A tennis ball launcher tilts its throwing head between two upright steel sheets. This part holds the head's bearing on a sheet.

1. Datum: the sheet's inner face, z = 0, with z toward the head. The sheet is 2 mm thick.
2. The sheet has a 26 mm hole on the tilt axis, and three 3.4 mm holes on a 38 mm circle for M3 x 8 screws put in from outside.
3. The bearing is 22 mm outside and 6 mm wide. Its outer ring must sit fast, with its inner end at z = 4.5. It goes in from the head's side.
4. The head's rotating flange, 28 mm across, begins at z = 6.5.
5. On one of the two sheets, an angle sensor's 18.9 mm ring enters from outside on the same axis and must be centred. The ring has its full width only from 0.1 to 1.1 mm outside the sheet. Round it the sensor has a recess, 27 mm across and 1.1 mm deep, for the end of this part.
6. Load: 340 N across the axis at each shot.
7. Dry, some clay dust. 16,000 a year.

The bearing's seat must be true to the hole in the sheet, so seat, pilot and seating face are turned in one chucking from 6061-T6 bar. The 25.9 mm pilot enters the sheet's hole and sets the centre; the screws only clamp.

A bearing standing wholly on the sheet would end at z = 6 or more, almost at the rotating flange. So the seat runs 1.5 mm down into the pilot, and the block stands only 5 mm high, 1.5 mm clear of that flange. The seat is 21.99 mm, for a light press. Its pressure is only 340 / (22 × 6) = 2.6 MPa.

A 19 mm bore runs on through the pilot. It leaves a shoulder under the outer ring and centres the sensor's ring with 0.1 mm of play. The 46 mm flange carries three tapped M3 holes, with 2.5 mm of metal outside them.

CAD program (build123d, mm):

```python
"""Bearing block. z = 0 lies on the upright; the bearing goes in from +z."""

import math
from build123d import *

BEARING_OUT = 22
BEARING_TIGHT = 0.01
BLOCK_D, BLOCK_H, BLOCK_BORE, BLOCK_PILOT, BLOCK_SCREW_R = 46, 5, 19, 26, 19
BLOCK_SHOULDER, BLOCK_END = -1.5, -3  # from the upright's inner face: the bearing lies partly within the pilot


def polar(r, angle, centre=(0, 0)):
    return centre[0] + r * math.cos(math.radians(angle)), centre[1] + r * math.sin(math.radians(angle))


BLOCK_HOLES = [polar(BLOCK_SCREW_R, a) for a in (0, 120, 240)]
BLOCK_SEAT = BEARING_OUT - BEARING_TIGHT

bore, pilot, rim, seat = BLOCK_BORE / 2, BLOCK_PILOT / 2 - 0.05, BLOCK_D / 2, BLOCK_SEAT / 2
with BuildPart() as block:
    with BuildSketch(Plane.XZ):
        Polygon((bore, BLOCK_END), (pilot - 0.5, BLOCK_END), (pilot, BLOCK_END + 0.5), (pilot, 0), (rim, 0), (rim, BLOCK_H - 0.5), (rim - 0.5, BLOCK_H),
                (seat + 0.5, BLOCK_H), (seat, BLOCK_H - 0.5), (seat, BLOCK_SHOULDER), (bore, BLOCK_SHOULDER), align=None)
    revolve(axis=Axis.Z)
    with Locations(BLOCK_HOLES):
        Hole(1.5)

result = block.part
```
